A survey drone's lower fuselage shell is a 1.4 mm plastic skin. One cross frame under the rear of the battery bay must hold the floor and keep the skin to shape. Heights are measured down from the shells' seam plane, widths from the centreline.

- Shell, inside, at the frame's front face: half-width 111.4 mm at the seam, depth 85.3 mm, a superellipse of exponent 2.5 with 2° of draft: its half-width axis shrinks by 0.035 mm for each mm of depth. The hull narrows forwards.
- Floor: 3 mm thick, 140 mm wide, underside at 45 mm. The space above it stays free.
- Seam plate: underside at 2 mm, with slots 3.2 mm along the hull and 5.2 mm across, at ±103.3 mm.
- Load: half of 3.1 kg of batteries at 3 g, 46 N down.
- At least 500 mm² for cooling air below the floor.
- All joints are bonded; allow a 0.16 mm glue line to the shell.
- 100 a year.

The load is small and every neighbour meets the frame on an edge, so a flat plate will do: 3 mm birch plywood, cut by laser. A new outline needs no tool.

The outline follows the shell less the glue line. I take it at the front face, where the hull is narrower; a square-cut edge taken at the rear face would leave as little as 0.06 mm for the glue there.

A recess 140.2 mm wide and 45 mm deep lets the floor rest on its bottom edge. Two tabs, 5 mm wide, enter the seam plate's slots by 1.9 mm and so locate the frame while the glue sets.

Cooling air passes through a slot of 70 × 10 mm, about 680 mm². It leaves a 9 mm strip under the floor. Half the load, 23 N, falls on that strip: 23 × 70 / 8 = 200 N mm, or 5 MPa on a 9 × 3 mm section, which plywood carries easily.

The part in FreeCAD (millimetres):

```python
"""Pack frame."""

import math
import FreeCAD as App
import Part
from FreeCAD import Vector

UPPER, LOWER = 1, -1
BOND = 0.16  # glue line between two shells, and between a shell and what is bonded to it
PLAY = 0.2  # on the size of a printed or laser-cut seat
PLY = 3  # frames, ribs, floor and tray
AXIS_Z = 260  # height of the seam plane above the ground; here it only makes a cut wider than the frame
NOSE_X, TAIL_X = 390, -900
HULL = [  # x, half width, height above and below the seam plane, fullness above and below (2 is an ellipse)
    (TAIL_X, 35, 35, 35, 2, 2), (-850, 41, 48, 37, 2.3, 2.1), (-780, 47, 59, 42, 2.4, 2.2), (-650, 59, 72, 54, 2.6, 2.3),
    (-450, 80, 86, 74, 2.7, 2.4), (-250, 100, 94, 86, 2.7, 2.5), (-50, 112, 98, 88, 2.6, 2.5), (80, 113, 99, 87, 2.6, 2.5),
    (180, 105, 95, 80, 2.5, 2.4), (260, 91, 86, 69, 2.4, 2.3), (320, 72, 72, 56, 2.3, 2.2), (365, 49, 52, 42, 2.1, 2.1), (NOSE_X, 32, 32, 32, 2, 2)]
HULL_DRAFT = 2  # at the parting
SHELL = 1.4
CRUTCH = 4
FRAMES = [250, 90, -42, -195, -450, -690]
FRAME_RIM, TAB_WIDTH, TAB_IN = 14, 5, 8
FLOOR_Z, FLOOR_HALF = -45, 70  # underside and outline


def curve(points):
    spline = Part.BSplineCurve()
    spline.interpolate(Points=points, Parameters=[float(k) for k in range(len(points))])
    return spline.toShape()


def closed(points):
    """A face bounded by a smooth curve through these points and a straight line between its ends."""
    return Part.Face(Part.Wire([curve(points), Part.makeLine(points[-1], points[0])]))


def hull_row(x):
    """The sizes of HULL at x, on curves that never overshoot its rows."""
    rates = [[(v - u) / (b[0] - a[0]) for u, v in zip(a, b)] for a, b in zip(HULL, HULL[1:])]
    slopes = [rates[0], *([2 * p * q / (p + q) if p * q > 0 else 0 for p, q in zip(a, b)] for a, b in zip(rates, rates[1:])), rates[-1]]
    k = min(max(sum(row[0] <= x for row in HULL) - 1, 0), len(HULL) - 2)
    step = HULL[k + 1][0] - HULL[k][0]
    t = (x - HULL[k][0]) / step
    return [(1 + 2 * t) * (1 - t) ** 2 * a + t * (1 - t) ** 2 * step * p + t * t * (3 - 2 * t) * b + t * t * (t - 1) * step * q
            for a, b, p, q in zip(HULL[k], HULL[k + 1], slopes[k], slopes[k + 1])][1:]


def hull_point(x, half, turn):
    """A point of the upper or lower skin; turn runs from 0 at the left seam to 180 at the right."""
    width, up, down, full_up, full_down = hull_row(x)
    height, full = (up, full_up) if half == UPPER else (down, full_down)
    c, s = math.cos(math.radians(turn)), math.sin(math.radians(turn))
    r = (abs(c) ** full + abs(s) ** full) ** (-1 / full)
    return Vector(x, (width - math.tan(math.radians(HULL_DRAFT)) * height * r * s) * r * c, half * height * r * s)


def hull_normal(x, half, turn):
    along = hull_point(x + 1, half, turn) - hull_point(x - 1, half, turn)
    across = hull_point(x, half, turn + 0.1) - hull_point(x, half, turn - 0.1)
    return across.cross(along).normalize() * half


def hull_line(x, half, inset=0, count=16):
    """Points from seam to seam at x, so far inside the skin."""
    points = []
    for k in range(count + 1):
        normal = hull_normal(x, half, 180 * k / count)
        inward = Vector(0, normal.y, normal.z if 0 < k < count else 0)
        points.append(hull_point(x, half, 180 * k / count) - inward * (inset / inward.Length ** 2))
    return points


def inside_width(x):
    return hull_line(x, UPPER, SHELL + BOND)[0].y


def rectangle(width, height, x=0, y=0):
    """A block of the frame's thickness, centred on x, y."""
    return Part.makeBox(width, height, PLY, Vector(x - width / 2, y - height / 2, 0))


def slot(width, height, y):
    """A round-ended block of the frame's thickness, centred on 0, y."""
    r = height / 2
    e = width / 2 - r
    a, b = Vector(-e, y - r, 0), Vector(e, y - r, 0)
    c, d = Vector(e, y + r, 0), Vector(-e, y + r, 0)
    outline = Part.Wire([
        Part.LineSegment(a, b).toShape(),
        Part.Arc(b, Vector(e + r, y, 0), c).toShape(),
        Part.LineSegment(c, d).toShape(),
        Part.Arc(d, Vector(-e - r, y, 0), a).toShape(),
    ])
    return Part.Face(outline).extrude(Vector(0, 0, PLY))


x = FRAMES[1]
half = LOWER

narrow = x + math.copysign(PLY / 2, x)
outline = closed([Vector(p.y, abs(p.z), 0) for p in hull_line(narrow, half, SHELL + BOND)])
plate = outline.extrude(Vector(0, 0, PLY))
plate = plate.cut(rectangle(2 * FLOOR_HALF + PLAY, -2 * FLOOR_Z))
plate = plate.cut(slot(FLOOR_HALF, 10, -FLOOR_Z + FRAME_RIM))  # cooling air
plate = plate.cut(rectangle(2 * AXIS_Z, CRUTCH))
tab_x = inside_width(x) - TAB_IN
tabs = [rectangle(TAB_WIDTH, CRUTCH, side * tab_x, CRUTCH / 2 + 0.1) for side in (-1, 1)]
plate = plate.multiFuse(tabs).removeSplitter()

result = plate
Part.show(result)
```
